Frees a supply wire from its spring clamp when a small screwdriver presses on it. Depths run inward from the terminal's front face.

- Face: 1.6 thick, with a 4.1 hole; behind it a round space of 5.6.
- Live brass bar at depth 4.4, with a slot 1.4 wide. The button passes through it.
- Clamp spring: its knee waits at depth 16.0 and has a notch 1.4 wide. It must be pushed 2 mm and no further, with about 18 N, and pushes the button back.
- Wire lanes lie 1.8 to each side of the button's axis.
- The button must not fall out, turn or bring 240 V within reach.
- Two in each terminal, 40,000 a year.

The button has to be an insulator and reach past live metal, so it is one moulding in flame-retardant polyamide, 16.8 mm long.

The shank is 3.8 mm and stands 0.8 mm proud, with a dimple that centres the screwdriver. Behind the face a collar, 5.3 x 0.8 mm, does three jobs. It keeps the button in, it stops on the bar after 4.4 − 2.4 = 2 mm, and it fills a step that lengthens the surface path from face to bar to about 5 mm.

From the collar a blade of 1.2 x 4.4 mm runs through the bar's slot to the knee. Being flat, it can't turn in the slot, and it parts the two wire lanes. At 18 N it carries under 4 MPa. The mould parts along the blade, which so needs no draft. The dimple would lock in a mould that opens this way, so a small slide along the button's axis forms it.

The model, in build123d:

```python
"""Push button."""

from math import cos, radians, sin
from build123d import *

BUTTON_D, BUTTON_PROUD, DIMPLE_D = 3.8, 0.8, 2.4
FACE_T, COLLAR_D, COLLAR_T, BLADE_T, BLADE_L, BUTTON_TRAVEL = 1.6, 5.3, 0.8, 1.2, 4.4, 2
BAR_T = 0.8
LEAF_T, LEAF_R, LEAF_ANGLE, TIP_ANGLE, TIP_L = 0.4, 1.6, 32, 55, 1.2
TWIN_LEG = 6.5
SINGLE_LEG = 10.3
BOW_R = LEAF_R + LEAF_T
KNEE_H = TIP_L * sin(radians(TIP_ANGLE)) + LEAF_R * (cos(radians(LEAF_ANGLE)) - cos(radians(TIP_ANGLE)))
TWIN_H, SINGLE_H = (BOW_R * (1 + cos(radians(LEAF_ANGLE))) + leg * sin(radians(LEAF_ANGLE)) + KNEE_H for leg in (TWIN_LEG, SINGLE_LEG))
BAR_Z = FACE_T + COLLAR_T + BUTTON_TRAVEL
SHELF_Z = BAR_Z + BAR_T + TWIN_H
KNEE_Z = SHELF_Z + BAR_T + KNEE_H

with BuildPart() as button:
    with BuildSketch(Plane.XY.offset(-BUTTON_PROUD)):
        Circle(BUTTON_D / 2)
    extrude(amount=BUTTON_PROUD + FACE_T)
    with Locations((0, 0, -BUTTON_PROUD)):  # dimple for the screwdriver
        Cone(DIMPLE_D / 2, DIMPLE_D / 3, DIMPLE_D / 3, align=(Align.CENTER, Align.CENTER, Align.MIN), mode=Mode.SUBTRACT)
    with BuildSketch(Plane.XY.offset(FACE_T)):  # collar: ends the travel both ways, and makes 5 mm of creepage from face to bar
        Circle(COLLAR_D / 2)
    extrude(amount=COLLAR_T)
    with BuildSketch(Plane.XY.offset(FACE_T)):  # blade that parts the lanes and lifts the supply's spring at its knee
        SlotOverall(BLADE_L, BLADE_T, rotation=90)
    extrude(amount=KNEE_Z - FACE_T)

result = button.part
```
